We need the link between shoulder and elbow of a 50 kg robot. Take the shoulder axis and the robot's middle plane as datum: z toward the elbow, y outward.

The shoulder reducer's output is 216 mm across with its face at y = 156. Twelve M12 sit at 88 mm radius and six at 64, in three groups 120° apart. Its fixed case, 240 body and 284 flange, lies behind; a 240×270×15 seal in your piece runs on the body from y = 132. The elbow axis is at z = 850: output 160 across, face y = 138, twelve M10 on 110. Both sets of screws go in from outside.

The elbow's gearbox swings within 300 mm of its axis up to y = 112, a motor plug on it between 210 and 300 mm up to y = 137, and its stop lugs within 150 mm up to y = 150. The lugs meet two 20 mm buffers on your piece, at 131 mm radius and y = 133. At the shoulder your piece strikes fixed buffers at 182 mm radius and y = 120. An 8 mm pin holds each joint in its reference position, 176 mm from the shoulder axis and 128 mm from the elbow's. A 20 mm cable bundle should run protected from end to end. Peak torques are 7,800 N m at the shoulder and 3,060 at the elbow, reversing. We make 400 a year.

The load sits in the robot's middle plane and the arm beside it, so the arm is twisted as well as bent. A closed box takes both, and its hollow protects the cables. I cast it in ductile iron on its side round a box core. Its weight is near the shoulder, where iron costs little torque.

Walls are 11 mm. At the waist the box is 162 by 132 mm with bevelled corners; 7,800 N m would give about 40 MPa there. Its inner face lies at y = 211 there, well clear of the gearbox. The highest stress is where the side walls meet the elbow hub. They thicken inside to about 25 mm there and round into it.

Open pockets outside both hubs let a wrench reach the screws, and the cables enter the hollow through them. A skirt reaches back over the shoulder reducer to hold the seal. Both output seats are milled from the same side.

The part in CadQuery (millimetres):

```python
"""Upper arm."""

from math import cos, radians, sin, tan
import cadquery as cq

ACROSS = {"X": ((1, 0, 0), (0, 1, 0), (0, 0, 1)), "Y": ((0, 1, 0), (1, 0, 0), (0, 0, 1)), "Z": ((0, 0, 1), (1, 0, 0), (0, 1, 0))}
PITCH = {3: 0.5, 4: 0.7, 5: 0.8, 6: 1, 8: 1.25, 10: 1.5, 12: 1.75}
CLEARANCE = {3: 3.4, 4: 4.5, 5: 5.5, 6: 6.6, 8: 9, 10: 11, 12: 13.5}
COUNTERBORE = {4: 8, 5: 9.5, 6: 11, 8: 14.5, 10: 17.5, 12: 20}


def polar(radius, angle, centre=(0, 0)):
    return centre[0] + radius * cos(radians(angle)), centre[1] + radius * sin(radians(angle))


def ring(diameter, count, first=0, centre=(0, 0)):
    return tuple(polar(diameter / 2, first + 360 * k / count, centre) for k in range(count))


def oblong(u0, u1, v0, v1, radius=0):
    return [(u0, v0, radius), (u1, v0, radius), (u1, v1, radius), (u0, v1, radius)]


def tapped(out, at, points, size, depth, **more):
    return dict(out=out, at=at, points=points, d=round(size - PITCH[size] + 0.01, 1), depth=depth + 3 * PITCH[size],
                thread=size, thread_depth=depth, **more)


def clear(out, at, points, size, depth, sunk):
    return dict(out=out, at=at, points=points, d=CLEARANCE[size], depth=depth, sink=COUNTERBORE[size], sink_depth=sunk)


def reamed(out, at, points, d, depth):
    return dict(out=out, at=at, points=points, d=d, depth=depth)


def grease_port(out, at, points, depth):
    return dict(out=out, at=at, points=points, d=8.5, depth=depth, thread=10, thread_depth=12)


UPPER_ARM = 850
ELBOW_HUB = (0, UPPER_ARM)
DRAFT = 1
CLAMP_PITCH = 40
J2_FLANGE = 284
J2_CARRIER = 216
J2_OUT_Y = 156
LOBES = (90, 210, 330)
J2_CARRIER_BOLTS = tuple(polar(r, lobe + a) for lobe in LOBES for r, a in ((88, -27), (88, -9), (88, 9), (88, 27), (64, -20), (64, 20)))
J2_STRIKER = 16
J2_MASTER_R = 176  # an 8 mm pin passes the arm's lug into a stop block on the shoulder's fixed side, with the arm leaning back 23 degrees
ARM_ROWS = [(-170, 196, 158, 201, 14, 10, 14, 10), (-85, 176, 158, 224, 15, 11, 15, 11), (0, 155.5, 158, 253, 16, 13, 16, 13),
            (100, 131, 170, 292, 19, 19, 22, 22), (200, 108, 190, 323, 21, 25, 38, 44), (300, 94, 202, 337, 21, 28, 39, 47),
            (400, 85, 209, 342, 20, 29, 37, 46), (500, 81, 211, 343, 20, 29, 36, 46), (600, 82, 208, 338, 20, 28, 36, 46),
            (700, 86, 200, 324, 19, 24, 36, 44), (790, 92, 188, 292, 16, 16, 28, 30), (870, 97.5, 180, 258, 13, 11, 14, 13),
            (955, 103, 176, 236, 12, 10, 12, 10)]
ARM_WALL, ARM_EDGE = 11, 12
HUB_R, SKIRT_R, SKIRT_Y, POCKET_R, POCKET_FLOOR = 152, 150, 99, 138, 187
TOP_R, TOP_BOSS_R, TOP_POCKET_R, TOP_POCKET_FLOOR, SCOOP_FLOOR, SCOOP_R, SCOOP_SLOPE = 97, 91, 68, 163, 233, 102, 26
ARM_PADS = ((212, 330, 308), (648, 342, 314))  # z, outer face, face of the clamp's pad inside
ARM_PAD_SIZE = (76, 30)
ARM_RIB, ARM_RIB_Y = [(126, 98), (94, 112, 10), (86, 200), (92, 260), (126, 260)], (236, 246)  # on both walls of the hollow's mouth
ARM_HAUNCH, ARM_HAUNCH_Y = [(100, 680), (76, 680), (64, 778, 16), (40, 778), (40, 800), (100, 800)], (180, 340)  # both walls thicken and round into the elbow's hub
ARM_LUG_Z, ARM_LUG_R, ARM_LUG_Y = -J2_MASTER_R, 31, (140, 172)
J3_CARRIER = 160
J3_OUT_Y = 138
J3_CARRIER_BOLTS = ring(110, 12, 15)
ARM_SKIRT = dict(out="-Y", at=SKIRT_Y, d=J2_FLANGE + 4, depth=32)
ARM_SEAL = dict(out="-Y", at=SKIRT_Y + 32, d=270, depth=16)
ARM_SEAL_CORED = 248
ARM_J2_PILOT = dict(out="-Y", at=J2_OUT_Y - 5, d=J2_CARRIER, depth=5)
ARM_J3_PILOT = dict(out="-Y", at=J3_OUT_Y - 5, d=J3_CARRIER, depth=5, centre=ELBOW_HUB)
ARM_J2_HOLES = clear("+Y", POCKET_FLOOR, J2_CARRIER_BOLTS, 12, POCKET_FLOOR - J2_OUT_Y, 13)
ARM_J3_HOLES = clear("+Y", TOP_POCKET_FLOOR, [(u, UPPER_ARM + v) for u, v in J3_CARRIER_BOLTS], 10, TOP_POCKET_FLOOR - J3_OUT_Y, 2)
ARM_J2_GREASE = dict(out="+Y", at=POCKET_FLOOR, points=[(0, 0)], d=8.5, depth=POCKET_FLOOR - J2_OUT_Y + 1,
                     thread=10, thread_depth=15, sink=COUNTERBORE[8], sink_depth=3)
ARM_J3_GREASE = grease_port("+Y", TOP_POCKET_FLOOR, [ELBOW_HUB], TOP_POCKET_FLOOR - J3_OUT_Y + 1)
SHOULDER_COVER_BOLTS, ELBOW_COVER_BOLTS = ring(232, 3, 30), ring(148, 3, 90)
ARM_COVER_TAPS = tapped("+Y", POCKET_FLOOR, SHOULDER_COVER_BOLTS, 4, 9)
ARM_TOP_COVER_TAPS = tapped("+Y", SCOOP_FLOOR, [(u, UPPER_ARM + v) for u, v in ELBOW_COVER_BOLTS], 4, 9)
ARM_CLAMP_HOLES = [clear("+Y", top, ring(CLAMP_PITCH, 2, 0, (0, z)), 6, top - inside + 1, top - inside - 15) for z, top, inside in ARM_PADS]
ARM_LUG_HOLE = reamed("+Y", ARM_LUG_Y[1], [(0, ARM_LUG_Z)], 8, 34)
ARM_MARK_X, ARM_MARK_Y, J3_MASTER_R = 144, (154, 170), 128  # an 8 mm pin passes this mark into the elbow's front lug at J3 = 0
ARM_MARK_HOLE = reamed("+Y", ARM_MARK_Y[1], [(J3_MASTER_R, UPPER_ARM)], 8, 18)
J3_STRIKER, J3_STRIKE_AT, J3_BUFFER, J3_STRIKER_TURN = 14, (133, -131), (20, 12, 6), 12  # half width; y and z of the buffers from the elbow's axis; their diameter, height and stud; degrees turned back from the arm's axis
J3_STOP = cq.Location((0, 0, UPPER_ARM), (0, 1, 0), J3_STRIKER_TURN)
ARM_BUFFER_TAP = tapped("+X", J3_STRIKER, [J3_STRIKE_AT], J3_BUFFER[2], 2 * J3_STRIKER + 3, frame=J3_STOP)
ARM_EARTH_TAP, ARM_EARTH_BOSS = tapped("+Y", 220, [(32, 745)], 5, 8), 16
SHOULDER_COVER_R = 130
ELBOW_COVER_R = 80


def point(axis, at, u=0, v=0):
    along, first, second = map(cq.Vector, ACROSS[axis[-1]])
    return along * at + first * u + second * v


def spot(out, at=0, u=0, v=0):
    """A plane whose normal looks toward `out`."""
    way = point(out, -1 if out[0] == "-" else 1)
    return cq.Plane(origin=point(out, at, u, v), xDir=cq.Vector(ACROSS[out[-1]][1]), normal=way)


def outline(corners):
    """A face through corners (u, v) or (u, v, radius)."""
    if sum(a[0] * b[1] - a[1] * b[0] for a, b in zip(corners, [*corners[1:], corners[0]])) < 0:
        corners = corners[::-1]
    face = cq.Face.makeFromWires(cq.Wire.makePolygon([cq.Vector(*corner[:2]) for corner in corners], close=True))
    for u, v, *radius in corners:
        if radius and radius[0]:
            nearest = min(face.Vertices(), key=lambda vertex: (vertex.Center() - cq.Vector(u, v)).Length)
            face = face.fillet2D(radius[0], [nearest])
    return face


def prism(axis, start, end, corners, draft=0, edge=0, foot=0):
    """Extrudes an outline along an axis; `edge` rounds its far end and `foot` its near one."""
    plane = spot(("+" if end > start else "-") + axis, start)
    flip = round(plane.yDir.dot(point(axis, 0, 0, 1)))
    face = outline([(u, v * flip, *rest) for u, v, *rest in corners])
    block = cq.Workplane("XY").add(face).extrude(abs(end - start), taper=draft)
    if edge:
        block = block.faces(">Z").edges().fillet(edge)
    if foot:
        block = block.faces("<Z").edges().fillet(foot)
    return cq.Workplane(obj=block.val().moved(cq.Location(plane)))


def spun(axis, profile, centre=(0, 0)):
    """Revolves a profile of (radius, height) or (radius, height, corner) about an axis."""
    face = outline(profile).moved(cq.Location(cq.Plane.named("XZ")))
    solid = cq.Solid.revolve(face, 360, cq.Vector(0, 0, 0), cq.Vector(0, 0, 1))
    turn = cq.Location((0, 0, 0), (0, 0, 1), 7)
    return cq.Workplane(obj=solid.moved(cq.Location(spot("+" + axis, 0, *centre)) * turn))


def rod(axis, start, end, d, centre=(0, 0)):
    return spun(axis, [(0, start), (d / 2, start), (d / 2, end), (0, end)], centre)


def hole_tools(out, at, points, d, depth, thread=0, thread_depth=0, sink=0, sink_depth=0, frame=cq.Location()):
    """Cutters for like holes in the face that looks toward `out` at height `at` of `frame`."""
    r, mouth = d / 2, max(thread, d) / 2
    if sink_depth:
        wall = [(sink / 2, 2), (sink / 2, -sink_depth), (mouth, -sink_depth)]
    else:
        wall = [(mouth, 0.5)]
    if thread:
        wall += [(mouth, -thread_depth), (r, -thread_depth)]
    wall.append((r, -depth))
    tip = -depth - r / tan(radians(59))
    tool = spun("Z", [(0, wall[0][1]), *wall, (0, tip)]).val()
    return [tool.moved(frame * cq.Location(spot(out, at, *place))) for place in points]


def seat_tool(out, at, d, depth, centre=(0, 0), lead=0.8):
    """Cutter for a bored seat with a flat floor and a lead-in."""
    r = d / 2
    tool = spun("Z", [(0, 0.5), (r + lead + 0.5, 0.5), (r, -lead), (r, -depth), (0, -depth)]).val()
    return tool.moved(cq.Location(spot(out, at, *centre)))


def drill(part, *groups):
    """Cuts holes with their threads, sinks and drill points."""
    cuts = [tool for holes in groups for tool in hole_tools(**holes)]
    return part.newObject([part.val().cut(*cuts)])


def bore(part, *seats):
    """Cuts seats, each with its lead-in."""
    return part.newObject([part.val().cut(*[seat_tool(**seat) for seat in seats])])


def arm_section(row, wall=0):
    """A bevelled box across the upper arm; its flats fall away from the parting at x = 0."""
    z, half, inner, outer, in_x, in_y, out_x, out_y = row
    half, inner, outer, ease = half - wall, inner + wall, outer - wall, 0.5 * wall
    fall = tan(radians(DRAFT)) * half
    side = [(half - in_x + ease, inner + fall), (half, inner + in_y - ease), (half, outer - out_y + ease), (half - out_x + ease, outer - fall)]
    corner = ARM_EDGE - ease
    face = outline([(0, inner), *((x, y, corner) for x, y in side), (0, outer), *((-x, y, corner) for x, y in side[::-1])])
    return face.moved(cq.Location((0, 0, z))).outerWire()


def upper_arm_outside():
    ends = (
        prism("Y", 90, 360, [(-250, -200), (250, -200), polar(250, 13.5), (0, 0), polar(250, 166.5)])
        .union(prism("Y", 90, 360, [(-200, 1000), (200, 1000), polar(200, -4, ELBOW_HUB), ELBOW_HUB, polar(200, 184, ELBOW_HUB)]))
        .cut(rod("Y", 80, 370, 2 * HUB_R))
        .cut(rod("Y", 80, 370, 2 * TOP_R, ELBOW_HUB))
    )
    # raised arc under the elbow's lugs
    apron = spun("Y", [(100, 186), (150, 186, 3), (154, 215), (100, 215)], ELBOW_HUB).intersect(prism("Y", 180, 220, oblong(-66, 66, 680, 800)))
    # striker of J3
    striker = prism("X", -J3_STRIKER, J3_STRIKER, [(121, -116, 2), (121, -147, 2), (190, -147), (190, -85), (137, -85), (137, -116, 3)])
    arm = (
        cq.Workplane(obj=cq.Solid.makeLoft([arm_section(row) for row in ARM_ROWS]))
        .cut(ends)
        .union(rod("Y", SKIRT_Y, POCKET_FLOOR + 5, 2 * SKIRT_R))
        .union(rod("Y", ARM_J3_PILOT["at"], 215, 2 * TOP_BOSS_R, ELBOW_HUB))
        .union(apron)
        .union(cq.Workplane(obj=striker.val().moved(J3_STOP)))
    )
    width, height = ARM_PAD_SIZE
    for z, top, inside in ARM_PADS:
        arm = arm.union(prism("Y", inside + 6, top, oblong(-width / 2, width / 2, z - height / 2, z + height / 2, 14), 3 * DRAFT, edge=2))
    # Mastering lug, J2 striker and zero mark of J3
    return (
        arm
        .union(prism("Y", *ARM_LUG_Y, [(-ARM_LUG_R - 6, -140), (-ARM_LUG_R, ARM_LUG_Z - ARM_LUG_R, 26), (ARM_LUG_R, ARM_LUG_Z - ARM_LUG_R, 26), (ARM_LUG_R + 6, -140)], edge=3, foot=3))
        .union(prism("Y", 197, SKIRT_Y + 5, oblong(-J2_STRIKER, J2_STRIKER, SKIRT_R - 4, 204, 3), edge=1))
        .union(prism("Y", *ARM_MARK_Y, [(80, UPPER_ARM - 16), (ARM_MARK_X, UPPER_ARM - 6, 3), (ARM_MARK_X, UPPER_ARM + 6, 3), (80, UPPER_ARM + 16)], edge=2, foot=2))
    )


def upper_arm_rooms():
    rooms = (
        cq.Workplane(obj=cq.Solid.makeLoft([arm_section(row, ARM_WALL) for row in ARM_ROWS[3:11]]))
        .cut(rod("Y", 100, POCKET_FLOOR + 9, 2 * SKIRT_R + 6))
        .cut(rod("Y", 100, SCOOP_FLOOR + 6, 2 * ELBOW_COVER_R + 8, ELBOW_HUB))
    )
    for z, top, inside in ARM_PADS:  # seats of the cable clamps
        rooms = rooms.cut(prism("Y", inside, top, oblong(-30, 30, z - 15, z + 15, 5)))
    for side in (1, -1):
        rooms = rooms.cut(prism("Y", *ARM_RIB_Y, [(side * x, *rest) for x, *rest in ARM_RIB]))
        rooms = rooms.cut(prism("Y", *ARM_HAUNCH_Y, [(side * x, *rest) for x, *rest in ARM_HAUNCH]))
    return (
        rooms
        .cut(rod("Y", 190, ARM_EARTH_TAP["at"], ARM_EARTH_BOSS, ARM_EARTH_TAP["points"][0]))
        .union(spun("Y", [(0, POCKET_FLOOR), (SHOULDER_COVER_R, POCKET_FLOOR), (SHOULDER_COVER_R + 1, POCKET_FLOOR - 1), (POCKET_R, POCKET_FLOOR - 1, 3),
                          (POCKET_R + 2, 340), (0, 340)]))
        .union(spun("Y", [(0, TOP_POCKET_FLOOR), (TOP_POCKET_R - 1, TOP_POCKET_FLOOR, 3), (TOP_POCKET_R, SCOOP_FLOOR), (ELBOW_COVER_R, SCOOP_FLOOR),
                          (ELBOW_COVER_R + 1, SCOOP_FLOOR - 1), (SCOOP_R, SCOOP_FLOOR - 1, 10), (SCOOP_R + 115 * tan(radians(SCOOP_SLOPE)), SCOOP_FLOOR + 114),
                          (0, SCOOP_FLOOR + 114)], ELBOW_HUB))
        .union(spun("Y", [(0, SKIRT_Y - 10), (ARM_SKIRT["d"] / 2 - 4, SKIRT_Y - 10), (ARM_SKIRT["d"] / 2 - 4, ARM_SEAL["at"] - 3, 3), (ARM_SEAL_CORED / 2, ARM_SEAL["at"] - 3),
                          (ARM_SEAL_CORED / 2, ARM_J2_PILOT["at"], 2), (0, ARM_J2_PILOT["at"])]))
    )


arm = upper_arm_outside().cut(upper_arm_rooms())
arm = bore(arm, ARM_SKIRT, ARM_SEAL, ARM_J2_PILOT, ARM_J3_PILOT)
arm = drill(arm, ARM_J2_HOLES, ARM_J3_HOLES, ARM_COVER_TAPS, ARM_TOP_COVER_TAPS, ARM_LUG_HOLE, ARM_MARK_HOLE, ARM_EARTH_TAP, *ARM_CLAMP_HOLES, ARM_BUFFER_TAP,
            ARM_J2_GREASE, ARM_J3_GREASE)

result = arm
```
